Design the palm-side half of an artificial hand's body; it carries the drives and all five digits. Datum: middle of the cuff, x to the fingertips, y to the thumb, z out of the back.

- Back shell: meets it at z = 0; M2.5 screws at (7.5, ±19.5), (83, -38.5), (69, 35).
- Wrist collar: spigot of 22.75 mm radius, reaching x = 3.75; 4 mm lugs at the two rear screws.
- Motor deck: underside at z = -14.5; M2.5 threads at (30, -8), (78, -13), (68, 16); 3 mm locating holes at (30, 6.5), (68.5, -0.5).
- Finger hinges: (111.5, 33.8, 6), (118, 11.3, 8), (115.5, -11.3, 7.5), (112, -33.8, 4), splayed 7, 1, -9, -7°, rolled 8°.
- Thumb hinge: (25.5, 36.5, -9), facing +y, tilted 15°.
- Each digit's 17 mm block has a foot 3 mm under its hinge, with M2.5 screws 16.4 mm behind it, ±5.8 mm aside.
- Tendon sheaths, 2 mm: one ends under each foot, 4.3 mm under the hinge, in a spur 4.4 mm wide that reaches 6.5 mm under the hinge. The spur's slot is open below, and a rib of the shell closes it; the index's sheath rises into its slot from below, held by its drive, and needs no rib. The thumb's second sheath leaves the palm beside its block and crosses the hinge line at x = 37.

Load: 50 N upward at x = 85. Breadth 105 mm at most. Five a year.

Five digit seats point five ways, so a mould would need a slide for nearly each of them. At five a year I have the shell sintered in PA12, where the angles cost nothing.

The wall is 1.6 mm. Whatever takes a screw grows out of it as a boss or pad, so the loads of digits and deck go straight into the outer skin. The pads under the four finger blocks rise above the parting plane to reach their feet. Each block screw gets a 6.5 mm boss with a hole 6.6 mm deep for a long heat-set insert, because a knock on a finger tries to pull it out.

The deck drops over two tapered pegs and is screwed from below, as is the back shell, so no screw head shows on the back. Two raised rings, 5 mm across and 1 mm high, locate the back shell at its front screws. In front of each block the shell is cut away for the finger to swing through.

CAD program (CadQuery, mm):

```python
"""Palm shell."""

import math
import cadquery as cq

FINGER_PITCH, FINGER_ROLL = 22.5, 8
KNUCKLES = {
    "index": (111.5, 1.5 * FINGER_PITCH, 6, 7),
    "middle": (118, 0.5 * FINGER_PITCH, 8, 1),
    "ring": (115.5, -0.5 * FINGER_PITCH, 7.5, -9),
    "little": (112, -1.5 * FINGER_PITCH, 4, -7),
}
THUMB_BASE, THUMB_BASE_TILT = (25.5, 36.5, -9), 15
DIGITS = (*KNUCKLES, "thumb")
FRONT_WEDGE = 52
SHEATH_D = 2
GUIDES = {"block": (-10.8, 4.3)}
BLOCK_W, BLOCK_TOP, BLOCK_R, BLOCK_BACK, BLOCK_PLAY = 17, 6, 4.5, 13, 0.35
TAIL_END = 21.5
TAIL_Z = -3
TAIL_SCREWS = [(-16.4, side * 5.8) for side in (-1, 1)]
TAIL_BOSS_D, TAIL_BOSS_H = 6.5, 7  # round each of their inserts in the palm shell
SPUR_W, SPUR_FLOOR, SPUR_SOCKET, SPUR_RIB_W = 4.4, -6.5, 5, 1.7
FLEXOR_NOTCH = (-13, 1.5)
PALM_ROWS = ((0, -26.5, 26.5, -26, 26, 2), (20, -27.5, 28, -24, 23.5, 2.2), (40, -32.5, 33.5, -22, 21, 2.5), (60, -38.5, 38.5, -20.5, 19.5, 2.7),
             (78, -43, 43, -19.5, 18, 3), (92, -43.5, 46, -18, 17, 3.4), (104, -43.5, 45.5, -11, 16.2, 3.8), (115, -43.5, 44.5, -5, 15, 4))
WALL = 1.6
ROOM_FROM, ROOM_TO = 4, 96
FRONT_ARC = ((109.3, -48), (113.3, 0), (109.3, 48))
RIDGES, RIDGE_H, RIDGE_HALF = (36, 65, 108, 142), 1.5, 10  # where they end, in degrees round the back
RIDGE_RISE = ((4, 0, 0.55), (34, 1, 0.7), (85, 1, 1), (122, 0.5, 1))  # x, share of the height, share of the spread
BOSS_D, SEAT_Z = 8, -4
CUFF_SCREWS, FRONT_SCREWS = ((7.5, -19.5), (7.5, 19.5)), ((83, -38.5), (69, 35))
FRONT_SEAT_Z, PILOT_D, PILOT_H = -5, 5, 1
THUMB_PAD_Y, THUMB_BAY_TOP = 12.8, 7.8  # the pad under the thumb's block ends beside the deck; its bay is open at the parting
MOTOR_Z, MOTOR_HEIGHT = -3, 9
DECK_TOP = MOTOR_Z - MOTOR_HEIGHT
DECK_T = 2.5
DECK_SCREWS, DECK_PEGS, PEG_D = ((30, -8), (78, -13), (68, 16)), ((30, 6.5), (68.5, -0.5)), 3
DECK_SEAT_Z = DECK_TOP - 5
M2_5_HOLE = 2.8
M2_5_INSERT = 3.5
M2_5_HEAD_ROOM = 5.4
LONG_INSERT_DEPTH = 6.6
PLAY = 0.25  # on each side of what slips into a printed seat
SPIGOT_R = 22.75
LUG_T = 4


def span_at(values, x):
    """The index of the span between rising values that holds x."""
    return min(sum(v <= x for v in values), len(values) - 1) - 1


def row_at(rows, x):
    """The row at x, on curves that pass through the given rows and never overshoot them."""
    x = min(max(x, rows[0][0]), rows[-1][0])
    k = span_at([r[0] for r in rows], x)
    rates = [[(v - u) / (b[0] - a[0]) for u, v in zip(a, b)] for a, b in zip(rows, rows[1:])]
    slopes = [rates[0], *([2 * p * q / (p + q) if p * q > 0 else 0 for p, q in zip(a, b)] for a, b in zip(rates, rates[1:])), rates[-1]]
    h = rows[k + 1][0] - rows[k][0]
    t = (x - rows[k][0]) / h
    return tuple((1 + 2 * t) * (1 - t) ** 2 * a + t * (1 - t) ** 2 * h * p + t * t * (3 - 2 * t) * b + t * t * (t - 1) * h * q
                 for a, b, p, q in zip(rows[k], rows[k + 1], slopes[k], slopes[k + 1]))[1:]


def steps(first, last, count):
    return [first + (last - first) * k / count for k in range(count + 1)]


def swell(t):
    """A smooth hump of height 1 between -1 and 1."""
    return (1 + math.cos(math.pi * t)) / 2 if abs(t) < 1 else 0


def on_oval(a, b, n, t):
    c, s = math.cos(t), math.sin(t)
    r = (abs(c) ** n + abs(s) ** n) ** (-1 / n)
    return a * r * c, b * r * s


def quarter_run(a, b, n):
    points = [on_oval(a, b, n, t) for t in steps(0, math.pi / 2, 40)]
    run = [0]
    for p, q in zip(points, points[1:]):
        run.append(run[-1] + math.dist(p, q))
    return run


def around(row, turn, off=0.0, mid=None):
    """The point (y, z) of a row, turn degrees of its girth from +y over the top, and off outside it."""
    y0, y1, z0, z1, n = row
    mid = (z0 + z1) / 2 if mid is None else mid
    turn = (turn + 180) % 360 - 180
    a, b = (y1 - y0) / 2, z1 - mid if turn >= 0 else mid - z0
    run = quarter_run(a, b, n)
    length = run[-1] * (1 - abs(abs(turn) - 90) / 90)
    k = span_at(run, length)
    y, z = on_oval(a, b, n, (k + (length - run[k]) / (run[k + 1] - run[k])) * math.pi / 80)
    out = (abs(y / a) ** (n - 1) / a, abs(z / b) ** (n - 1) / b)
    y, z = (v + off * w / math.hypot(*out) for v, w in zip((y, z), out))
    return (y0 + y1) / 2 + math.copysign(y, 90 - abs(turn)), mid + math.copysign(z, turn)


def closed_curve(points):
    return cq.Edge.makeSpline([cq.Vector(*p) for p in points], periodic=True, parameters=list(range(len(points) + 1)))


def lofted(point, stations, count):
    """A solid through closed sections; point(x, turn) gives its surface."""
    sections = [cq.Wire.assembleEdges([closed_curve([point(x, turn) for turn in steps(-90, 270, count)[:-1]])]) for x in stations]
    return cq.Workplane(obj=cq.Solid.makeLoft(sections))


def ridge(x, turn, half):
    height, spread = row_at(RIDGE_RISE, x)
    return RIDGE_H * height * sum(swell((turn - 90 - (at - 90) * spread) / half) for at in RIDGES)


def palm_outside():
    return lofted(lambda x, turn: (x, *around(row_at(PALM_ROWS, x), turn, ridge(x, turn, RIDGE_HALF), 0)), steps(0, PALM_ROWS[-1][0], 14), 90)


def palm_inside():
    return lofted(lambda x, turn: (x, *around(row_at(PALM_ROWS, x), turn, -WALL, 0)), steps(ROOM_FROM, ROOM_TO, 10), 36)


def block_place(digit):
    """A knuckle block's hinge, in the hand."""
    if digit == "thumb":
        return cq.Location(THUMB_BASE, (0, 0, 1), 90) * cq.Location((0, 0, 0), (0, 1, 0), THUMB_BASE_TILT)
    x, y, z, splay = KNUCKLES[digit]
    return cq.Location((x, y, z), (0, 0, 1), splay) * cq.Location((0, 0, 0), (1, 0, 0), -FINGER_ROLL)


def placed(body, at):
    return cq.Workplane(obj=body.val().moved(at))


def slab(x0, x1, y0, y1, z0, z1):
    return cq.Workplane(origin=(x0, y0, z0)).box(x1 - x0, y1 - y0, z1 - z0, centered=False)


def pillars(points, d, z0, z1):
    return cq.Workplane(origin=(0, 0, z0)).pushPoints(points).circle(d / 2).extrude(z1 - z0)


def tan(degrees):
    return math.tan(math.radians(degrees))


def knuckle_bay(wide):
    """The room that a knuckle block takes and that its finger swings through."""
    reach, low = BLOCK_BACK + 0.5, -(BLOCK_BACK + 0.5) / tan(FRONT_WEDGE)
    half = BLOCK_W / 2 + BLOCK_PLAY
    bay = (
        slab(-BLOCK_BACK, BLOCK_BACK, -half, half, -BLOCK_BACK / tan(FRONT_WEDGE) - BLOCK_PLAY, BLOCK_TOP + BLOCK_PLAY)
        .edges("|X and >Z")
        .fillet(BLOCK_R + BLOCK_PLAY)
    )
    if wide:
        side = FINGER_PITCH / 2 + 3
        swing = (
            cq.Workplane("XZ", origin=(0, side, 0))
            .polyline([(12, 9.8), (-reach, low + 0.4), (-reach, -40), (12, -40)])
            .close()
            .extrude(2 * side)
        )
        return bay.union(swing)
    return (
        bay.union(slab(-BLOCK_BACK, BLOCK_BACK, -half, half, 0, THUMB_BAY_TOP))
        .union(slab(-BLOCK_BACK, BLOCK_BACK, FLEXOR_NOTCH[0], 0, FLEXOR_NOTCH[1], THUMB_BAY_TOP))
    )


def palm_hollow():
    """Both shells as one, with the bosses and pads that grow from their wall."""
    room = (
        palm_inside()
        .cut(pillars(CUFF_SCREWS + FRONT_SCREWS, BOSS_D, -30, 30))
        .cut(pillars(DECK_SCREWS + DECK_PEGS, BOSS_D + 1, DECK_TOP - DECK_T - 20, DECK_TOP - DECK_T))
    )
    for digit in DIGITS:
        half = BLOCK_W / 2 + 0.5 * (digit == "thumb")
        pad = placed(slab(-TAIL_END, 0, -half, half, -40, TAIL_Z), block_place(digit))
        if digit == "thumb":
            pad = pad.intersect(slab(0, 60, THUMB_PAD_Y, 60, -60, 0))
        room = room.cut(pad)

    front = (
        cq.Workplane(origin=(0, 0, -40))
        .moveTo(*FRONT_ARC[0])
        .threePointArc(FRONT_ARC[1], FRONT_ARC[2])
        .lineTo(130, 48)
        .lineTo(130, -48)
        .close()
        .extrude(80)
    )
    spigot = cq.Workplane("YZ", origin=(-ROOM_FROM - PLAY, 0, 0)).circle(SPIGOT_R + PLAY).extrude(2 * ROOM_FROM + 2 * PLAY)
    # the collar's lugs lie between the bosses
    lugs = cq.Workplane().pushPoints(CUFF_SCREWS).box(BOSS_D + 1, BOSS_D + 0.4, LUG_T)
    palm = palm_outside().cut(front).cut(room).cut(spigot).cut(lugs)
    for digit in DIGITS:
        palm = palm.cut(placed(knuckle_bay(digit != "thumb"), block_place(digit)))
    return palm


shell = slab(-1, 130, -60, 60, -40, 0)
for finger in KNUCKLES:  # the pads under the knuckle blocks' tails stand above the parting
    pad = slab(-TAIL_END - 0.2, -BLOCK_BACK - 0.1, -BLOCK_W / 2 - 0.2, BLOCK_W / 2 + 0.2, TAIL_Z - 7, TAIL_Z)
    shell = shell.union(placed(pad, block_place(finger)))
shell = shell.intersect(palm_hollow())

for digit in DIGITS:
    at = block_place(digit)
    slot = slab(-TAIL_END - 1, 1 - BLOCK_BACK, -SPUR_W / 2 - PLAY, SPUR_W / 2 + PLAY, SPUR_FLOOR - PLAY, 0)
    shell = shell.cut(placed(slot, at))
    if digit != "index":  # a rib closes the slot under the sheath's end; the index's sheath rises into its slot from below, held by its drive
        rib = slab(2 * PLAY - TAIL_END, SPUR_SOCKET - TAIL_END - 2 * PLAY, -SPUR_RIB_W / 2, SPUR_RIB_W / 2,
                   SPUR_FLOOR - 1, -GUIDES["block"][1] - SHEATH_D / 2 - PLAY)
        shell = shell.union(placed(rib, at))
    for x, y in TAIL_SCREWS:
        shell = shell.union(placed(pillars([(x, y)], TAIL_BOSS_D, TAIL_Z - TAIL_BOSS_H, TAIL_Z), at))
    for x, y in TAIL_SCREWS:
        shell = shell.cut(placed(pillars([(x, y)], M2_5_INSERT, TAIL_Z - LONG_INSERT_DEPTH, TAIL_Z), at))

shell = shell.union(pillars(FRONT_SCREWS, PILOT_D, 0, PILOT_H))
for x, y in DECK_PEGS:
    shell = shell.union(cq.Workplane(obj=cq.Solid.makeCone(PEG_D / 2 - 0.2, PEG_D / 2 - 0.4, DECK_T - 0.5, cq.Vector(x, y, DECK_TOP - DECK_T))))
for screws, seat_z in ((CUFF_SCREWS, SEAT_Z), (FRONT_SCREWS, FRONT_SEAT_Z), (DECK_SCREWS, DECK_SEAT_Z)):
    shell = (
        shell.cut(pillars(screws, M2_5_HOLE, seat_z - 8, seat_z + 8))
        .cut(pillars(screws, M2_5_HEAD_ROOM, seat_z - 30, seat_z))
    )

result = shell
```
